- Printed cover for the upper part of a chiller's sloping control face. It also holds the display's pane.
- The face is flat painted steel, 209 mm wide and 66 mm high. Datum: its lower left corner.
- The pane, 96 x 25 mm, lies flush with the face, centred at 147.5 across and 46 up, in an opening 0.5 mm larger all round. Nothing else holds it. The display behind must stay readable.
- Four post ends, 4.2 mm across, show in the face at 88.5 and 202.5 across, 38 and 56 up. They are to be hidden.
- Below it are a knob, 29 mm across, at 173.5 across and 17 up, and a switch whose frame reaches 26.5 up.
- Wiped with 70% ethanol.
- 2,000 a year.

The pane has no other support, so the film has to overlap it. I cut the film's opening to 92 x 21 mm. That leaves a 2 mm border of pane all round for adhesive, and the film also bridges the 0.5 mm gap between pane and steel.

The film is 207 x 32 mm, 1 mm short of the face at each end. It starts 31.5 mm up, level with the knob's upper edge, and stops 2.5 mm below the top of the face. This covers all four post ends, with at least 3 mm of film beyond each for adhesive.

PET, 0.3 mm thick, takes print and stands wiping with ethanol. A steel-rule die cuts outline and opening in one stroke, and it is a cheap tool for 2,000 a year. The narrowest strip, below the opening, is 4 mm wide.

The part in CadQuery (millimetres):

```python
"""Overlay, drawn about its own centre with its back at z = 0; the face's lower left corner is at (-104.5, -47.5).

The places below count x from a line 118.5 mm right of that corner, and y from the face's lower edge.
"""

import cadquery as cq

SIDES = (-1, 1)
POST = {-1: -119, 1: 91}                      # inner edges of the cabinet's front uprights, left and right of the face
FRONT_GAP = 0.5
CHEEK = {s: POST[s] - s * FRONT_GAP for s in SIDES}
FRONT_X = (CHEEK[1] + CHEEK[-1]) / 2
OVERLAY, OVERLAY_AT, FILM = (207, 32), (FRONT_X, 47.5), 0.3
WINDOW = (92, 21)
WINDOW_AT = (29, 46)

film = (
    cq.Workplane("XY")
    .rect(*OVERLAY)
    .moveTo(WINDOW_AT[0] - OVERLAY_AT[0], WINDOW_AT[1] - OVERLAY_AT[1])
    .rect(*WINDOW)
    .extrude(FILM)
)

result = film
```
